This gripper jaw holds a sprue with 28 N at x = 35 and carries the parts that detect it. From its pivot (x forward, y outward), a 3 mm dowel in a 5.82 mm slot, it takes 79 N outward from a piston, at (-16.5, -0.4) when open, and up to 36 N from a spring at x = 5. It stops open, turned out 3 degrees, on a floor through y = -3.9 that slopes 14 degrees outward to the rear. A 3 mm steel lever needs a 3 mm hinge pin at (14.7, -5.3) and a 2 mm stop pin at (35.7, -2.4); its 1.8 mm spring stands on (23.5, 1.1), square to a gripping face that leans 6 degrees. An inductive sensor, 19 x 5.5 x 5.5 mm, lies along the back from x = 15.8 at y = 2.3 and looks inward at the lever near its front end. An M3 screw at (19, -0.2) holds its bracket. Mass must stay low; 1,500 a year.

Everything here competes for a bar 5.7 mm thick. It is milled from 7075-T6, for low mass, and hard anodised to protect the pivot.

The lever runs in a slit 3.3 mm wide, cut from the gripping face with a 40 mm saw. Behind x = 27.5 the slit has a floor at y = -2.5, which leaves a solid back. Ahead of that the jaw is a fork with two arms of 1.2 mm, so the lever can reach the sensor. Where the sensor's window narrows the arms, 28 N at 6.5 mm gives only about 10 MPa.

A shallow recess locates the sensor lengthwise, and a deeper window from x = 28.5 to 34 keeps aluminium away from its sensing face. Both pins and the screw go in from one side. The lever's spring sits in a 2.1 mm pocket. Teeth of 1 mm pitch run along both arms, so they carry the sprue once the lever is flush.

The part in build123d (millimetres):

```python
"""Sensor jaw."""

from math import cos, radians, sin, tan
from build123d import *

PIVOT_Y = 10
LEAD_IN = 0.3
FLOOR_Y, FLOOR_ANGLE = 6.1, 14  # the slot's floor beside the pivot, measured like PIVOT_Y from the gripper's axis; it slopes outward to the rear
JAW_T, JAW_L = 5.7, 38.6
JAW_HOLE_D = 3.05  # reamed, hard anodised and greased: 0.02 of play on the stock dowel
SENSOR_OPEN = 3
BACK_Y, TAIL_L, TAIL_CHAMFER = 5.5, 23, (1.5, 1)
TAIL_Y, FLANK_X = 0.5, -6.3  # the face that the piston pushes
BOSS = [(-1.1, -3.5), (0.1, -3.5)]  # runs 0.1 off the slot's floor: pushed in on heel and boss, the jaw is in line for its pin
HEEL_X = (-5, -3.5)  # the heel's flat lands on the slot's floor and ends the opening
NECK, NECK_ANGLE = (1.2, -2.3), -3.5  # the opening spring's seat, square to it when the jaws are open
NECK_FILLET = 1.6
TEETH_ANGLE, TOOTH_PITCH, TOOTH_DEPTH = 6, 1, 0.3
SENSOR_ROOT, SENSOR_TEETH, SENSOR_TIP_CHAMFERS = (11.8, -8.4), 25, (1.1, 0.9)
SHOULDER_X, SHOULDER_CHAMFER, RIM_Y = 6.5, 1, 2.8
RECESS_X, RECESS_Y = (15.7, 34.9), 2.3  # locates the sensor
WINDOW_X, WINDOW_Y = (28.5, 34), 0.5  # keeps the aluminium away from the sensing face
SLIT_W, SLIT_Y, SLIT_END_X = 3.3, -2.5, 27.5  # the lever's slit, with room for the sheet's tolerance and both coats; ahead of its end the jaw is a fork
SLIT_SAW_D = 40  # the slit runs out toward the root on this circle
HINGE = (14.7, -5.3)
HINGE_D = 3
STOP = (35.7, -2.4)
STOP_D = 2
SCREW = (19, -0.2)
SCREW_D = 3
POCKET_FLOOR, POCKET_D = (23.5, 1.1), 2.1  # the lever spring's pocket, square to the teeth
LEVER_SPRING_L = 5.5


def turned(point, angle, origin=(0, 0)):
    """A point turned by an angle and shifted to an origin."""
    c, s = cos(radians(angle)), sin(radians(angle))
    return origin[0] + point[0] * c - point[1] * s, origin[1] + point[0] * s + point[1] * c


def on_slope(start, angle, x):
    """The point at x on the line that leaves start at an angle."""
    return x, start[1] + (x - start[0]) * tan(radians(angle))


def neck_corner(root):
    """Where the neck meets the root face, which is square to the teeth."""
    gap = turned((NECK[0] - root[0], NECK[1] - root[1]), -NECK_ANGLE)[1]
    return turned((0, gap / cos(radians(TEETH_ANGLE - NECK_ANGLE))), TEETH_ANGLE, root)


LEVER_SEAT = turned((0, -LEVER_SPRING_L), TEETH_ANGLE, POCKET_FLOOR)


def jaw_outline(open_angle, root, finger):
    """Tail, heel, boss and neck, then the finger's corners from its root round to its back."""
    heel = [turned(on_slope((0, FLOOR_Y - PIVOT_Y), -FLOOR_ANGLE, x), -open_angle) for x in HEEL_X]
    corner = neck_corner(root)
    with BuildSketch(mode=Mode.PRIVATE) as outline:
        Polygon((-TAIL_L + TAIL_CHAMFER[0], BACK_Y), (-TAIL_L, BACK_Y - TAIL_CHAMFER[1]), (-TAIL_L, TAIL_Y), (FLANK_X, TAIL_Y),
                *heel, *BOSS, NECK, corner, root, *finger, align=None)
        fillet([outline.vertices().sort_by_distance(p)[0] for p in (NECK, corner)], NECK_FILLET)
    return outline.sketch


def sensor_jaw_outline():
    inner, outer = SENSOR_TIP_CHAMFERS
    tip = on_slope(SENSOR_ROOT, TEETH_ANGLE, JAW_L - inner)
    finger = [tip, (JAW_L, tip[1] + inner), (JAW_L, RIM_Y - outer), (JAW_L - outer, RIM_Y), (SHOULDER_X, RIM_Y),
              (SHOULDER_X, BACK_Y - SHOULDER_CHAMFER), (SHOULDER_X - SHOULDER_CHAMFER, BACK_Y)]
    return jaw_outline(SENSOR_OPEN, SENSOR_ROOT, finger)


def tooth_gaps(root, count):
    """A row of 90 degree vees along the gripping edge."""
    with BuildSketch(mode=Mode.PRIVATE) as gaps:
        with Locations(*[turned((k * TOOTH_PITCH, 0), TEETH_ANGLE, root) for k in range(1, count + 1)]):
            RegularPolygon(TOOTH_DEPTH, 4, rotation=TEETH_ANGLE)
    return gaps.sketch


outline, gaps = sensor_jaw_outline(), tooth_gaps(SENSOR_ROOT, SENSOR_TEETH)
with BuildPart() as jaw:
    extrude(outline, amount=JAW_T / 2, both=True)
    extrude(gaps, amount=JAW_T, both=True, mode=Mode.SUBTRACT)
    # the sensor's recess and window
    with BuildSketch():
        for (x0, x1), y in ((RECESS_X, RECESS_Y), (WINDOW_X, WINDOW_Y)):
            with Locations((x0, y)):
                Rectangle(x1 - x0, BACK_Y, align=Align.MIN)
    extrude(amount=JAW_T, both=True, mode=Mode.SUBTRACT)
    # pivot; the lever's two pins and the bracket's screw go in from the far face
    Hole(JAW_HOLE_D / 2)
    chamfer([e for e in jaw.edges(Select.LAST) if e.is_closed], LEAD_IN)
    for place, d in ((HINGE, HINGE_D), (STOP, STOP_D), (SCREW, SCREW_D)):
        with Locations(Location((*place, -JAW_T / 2), (180, 0, 0))):
            CounterSinkHole(d / 2, d / 2 + LEAD_IN, counter_sink_angle=90)
    # the lever's slit, with a lead-in along its mouth
    with BuildSketch():
        with Locations((HINGE[0], SLIT_Y)):
            Rectangle(JAW_L, SLIT_SAW_D / 2, align=(Align.MIN, Align.MAX))
            Circle(SLIT_SAW_D / 2, align=(Align.CENTER, Align.MAX))
        with Locations((SLIT_END_X, SLIT_Y)):
            Rectangle(JAW_L, 2 * BACK_Y, align=Align.MIN)
    extrude(amount=SLIT_W / 2, both=True, mode=Mode.SUBTRACT)
    with BuildSketch(Plane(origin=turned((-1, 0), TEETH_ANGLE, SENSOR_ROOT), x_dir=(0, 0, 1), z_dir=turned((1, 0), TEETH_ANGLE))):
        RegularPolygon(SLIT_W / 2 + LEAD_IN, 4)
    extrude(amount=JAW_L, mode=Mode.SUBTRACT)
    # the lever spring's pocket
    with BuildSketch(Plane(origin=LEVER_SEAT, z_dir=turned((0, 1), TEETH_ANGLE))):
        Circle(POCKET_D / 2)
    extrude(amount=LEVER_SPRING_L, mode=Mode.SUBTRACT)

result = jaw.part
```
